Splashes from wet grass strike the battery hatch under a robotic mower, and this seal keeps them out of the bay. It lies between the deck's flat underside and the hatch, which stop on each other with a gap of 2 mm. On the hatch a raised lip, 50 × 118 mm outside with 6 mm corners, locates the seal from within. Outside it, screw bosses begin 31 mm from the centre on both long sides, and the hatch's rim begins 65 mm from the centre at the ends. Six screws close the hatch, 46 mm apart along each side. The hatch is opened a few times in the mower's life, and the seal should stay with it. Yearly need: 30,000.

A plastic hatch held at six points bows a little between them, so the seal must follow an uneven gap at low force. Closed-cell foam does that and soaks up no water. A solid rubber frame would press much harder and bend the hatch further.

I take sheet 3 mm thick. The 2 mm gap squeezes it by a third, and the hard stop prevents more, however tight the screws are.

The frame is 4.5 mm wide. Its inner edge, 50 × 118 mm, fits round the lip. Its outer edge, 59 × 127 mm, stays 1.5 mm clear of the bosses and the rim, which leaves the foam room to spread. Both edges have rounded corners, so the width is even all round and there is no joint to leak.

The lip only locates the frame. Both measure 50 × 118 mm, so the foam isn't stretched and has no grip, and plain foam could stay behind on the deck when the hatch comes off. I therefore take the sheet with an acrylic adhesive back. Its liner is peeled off and the frame is stuck to the hatch round the lip. The face toward the deck has no adhesive, so the seal comes away with the hatch.

One stroke of a steel-rule die cuts both outlines.

The part in OpenSCAD (millimetres):

```openscad
/* Battery seal. A foam frame, squeezed by a third once fitted, whose face at
   z = 0 is self-adhesive and sticks to the hatch. Its centre lies at x = -57,
   since x counts forward from the mower's rear axle. */

$fn = 96;
eps = 0.01;

BAY_X = -57;
BAY = [46, 114, 4];            // length, width, corner radius
BATTERY_SEAL = [-6.5, -2, 3];  // outside inset, inside inset, thickness

// A rounded rectangle of [length, width, radius], moved inward by inset.
module outline(size, inset = 0) {
    radius = size[2];
    offset(r = radius - inset)
        square([size[0] - 2 * radius, size[1] - 2 * radius], center = true);
}

module gasket(size, outside, inside, thickness) {
    difference() {
        linear_extrude(thickness)
            outline(size, outside);
        translate([0, 0, -eps])
            linear_extrude(thickness + 2 * eps)
                outline(size, inside);
    }
}

translate([BAY_X, 0, 0])
    gasket(BAY, BATTERY_SEAL[0], BATTERY_SEAL[1], BATTERY_SEAL[2]);
```
